A small stand on a mower's right deck holds the throttle and the blade lever. From the lever's pivot, forward and up:

- The deck is 32 mm below; two M8 bolts at -51 and 27, 27 mm inboard of the stand's outer face.
- The pivot is an M10 bolt through that face. The lever's rod, 12 mm thick, swings from 9 degrees forward to 46 back, with lever and rod 13 to 30 mm inboard.
- Throttle: two M6 at -80, heights 0 and 50, outside.
- Cable stop: M6, at height 44, 18 mm inboard, pointing forward, ahead of the lever. It pushes back with 340 N.
- A latch turns on an upright M6 at -26, 40.5 mm inboard, against a 4 mm pin 20 mm behind it, both 73 mm up.
- Two steel parts are welded on: the throttle's scale, to the outer face at -22, heights -15 to 65; and a 5 mm tab, tapped M12 x 1 for the lever's switch, under the top at 27, 13 to 35 mm inboard.

An electric box stands 85 mm inboard of the outer face. The hand pulls with about 60 N. Outdoors; 200 a year.

The controls need an upright face, a level top for the latch and a front face for the cable. One folded sheet gives all three, plus a foot for the deck bolts.

The cable sets the thickness. It pushes on the front flange about 15 mm from the fold: 340 × 15 = 5,100 N mm on a strip 49 mm high. In 3 mm S235 that is 5,100 / 73.5 = 69 MPa.

The top has a slot 102 × 18 mm for the lever's rod. Its ends leave only 0.2 mm at both limits of the swing, so they also act as stops. The front flange stands ahead of the foot, on a step in the face. All flanges point inboard and stay at least 30 mm from the electric box.

It is laser-cut and folded three times, then the scale and the switch's tab are welded on. The hole for the latch's pin is drilled, since the pin is pressed in. Powder coat follows, with that hole and the tab's thread masked.

The part in CadQuery (millimetres):

```python
"""Console, in the mower's axes: x forward, y to the left, z up.

The lever's pivot is at x = -232, z = 472. The outer face is at y = -385, and inboard is +y.
"""

from math import cos, radians, sin, tan
import cadquery as cq

SIDES = (-1, 1)
CLEAR = {3: 3.4, 4: 4.5, 5: 5.5, 6: 6.6, 8: 9, 10: 11, 12: 13.5, 14: 16, 16: 17.5, 20: 20.5}
DECK_Z = 440
CONSOLE_X, CONSOLE_Y, CONSOLE_TOP, CONSOLE_T, CONSOLE_STEP = (-328, -145), -385, 545, 3, (-172, 490)
CONSOLE_BOLTS = [(x, -358) for x in (-283, -205)]
LEVER = (-232, 472)
LEVER_LEAN = 9
LEVER_T = 5
LEVER_D = 12
LEVER_CRANK = 46
LEVER_THROW = 55
LEVER_SPACER = 10
LATCH = (-258, -344.5)
LATCH_STOP_R = 20
STOP_PIN_D = 4
LEVER_Y = CONSOLE_Y + CONSOLE_T + LEVER_SPACER
THROTTLE = (-312, 497)
THROTTLE_EARS = 50


def flange(start, outward, along, width, t, length):
    """A flange folded inboard, with its bend of inner radius t.
    start: the end of the bend line, on the sheet's outer face."""
    s = sin(radians(45))
    return (
        cq.Workplane(cq.Plane(origin=start, xDir=outward, normal=along))
        .moveTo(0, 0)
        .threePointArc((2 * t * s, 2 * t * (1 - s)), (2 * t, 2 * t))
        .lineTo(2 * t, 2 * t + length)
        .lineTo(t, 2 * t + length)
        .lineTo(t, 2 * t)
        .threePointArc((t * s, t * (2 - s)), (0, t))
        .close()
        .extrude(width)
    )


THROTTLE_HOLES = [(THROTTLE[0], THROTTLE[1] + s * THROTTLE_EARS / 2) for s in SIDES]
CLUTCH_CABLE = (CONSOLE_Y + 18, LEVER[1] + LEVER_CRANK - 2)
LATCH_STOP = (LATCH[0] - LATCH_STOP_R, LATCH[1])

t, (rear, front) = CONSOLE_T, CONSOLE_X
low, top, step = DECK_Z + 2 * t, CONSOLE_TOP - 2 * t, CONSOLE_STEP
leans = [(radians(LEVER_LEAN - LEVER_THROW), -1), (radians(LEVER_LEAN), 1)]
slot = [LEVER[0] + (CONSOLE_TOP - LEVER[1]) * tan(a) + way * (LEVER_D / 2 / cos(a) + 0.2) for a, way in leans]

# Side sheet
side = (
    cq.Workplane("XZ", origin=(0, CONSOLE_Y + t, 0))
    .polyline([(rear, low), (step[0], low), step, (front - 2 * t, step[1]), (front - 2 * t, top), (rear, top)])
    .close()
    .pushPoints([LEVER])
    .circle(CLEAR[10] / 2)
    .pushPoints(THROTTLE_HOLES)
    .circle(CLEAR[6] / 2)
    .extrude(t)
    .edges("|Y")
    .edges(cq.selectors.NearestToPointSelector((step[0], CONSOLE_Y + t / 2, step[1])))
    .fillet(2)
)

# Bottom, top and front flanges
bottom_flange = flange((rear, CONSOLE_Y, low), (0, 0, -1), (1, 0, 0), step[0] - rear, t, 38)
top_flange = flange((front - 2 * t - 0.3, CONSOLE_Y, top), (0, 0, 1), (-1, 0, 0), front - 2 * t - 0.3 - rear, t, 48)
front_flange = flange((front - 2 * t, CONSOLE_Y, step[1]), (1, 0, 0), (0, 0, 1), top - 0.3 - step[1], t, 32)

# Holes in the flanges
bolt_holes = cq.Workplane("XY", origin=(0, 0, DECK_Z)).pushPoints(CONSOLE_BOLTS).circle(CLEAR[8] / 2).extrude(t)
cable_hole = cq.Workplane("YZ", origin=(front - t, 0, 0)).pushPoints([CLUTCH_CABLE]).circle(CLEAR[6] / 2).extrude(t)
lever_slot = (
    cq.Workplane("XY", origin=(0, 0, CONSOLE_TOP - t))
    .center(sum(slot) / 2, LEVER_Y + (LEVER_T + LEVER_D) / 2)
    .rect(slot[1] - slot[0], LEVER_T + LEVER_D + 1)
    .extrude(t)
    .edges("|Z")
    .fillet(1.5)
)
latch_holes = (
    cq.Workplane("XY", origin=(0, 0, CONSOLE_TOP - t))
    .pushPoints([LATCH])
    .circle(CLEAR[6] / 2)
    .pushPoints([LATCH_STOP])
    .circle(STOP_PIN_D / 2)
    .extrude(t)
)

result = (
    side.union(bottom_flange)
    .union(top_flange)
    .union(front_flange)
    .cut(bolt_holes)
    .cut(cable_hole)
    .cut(lever_slot)
    .cut(latch_holes)
)
```
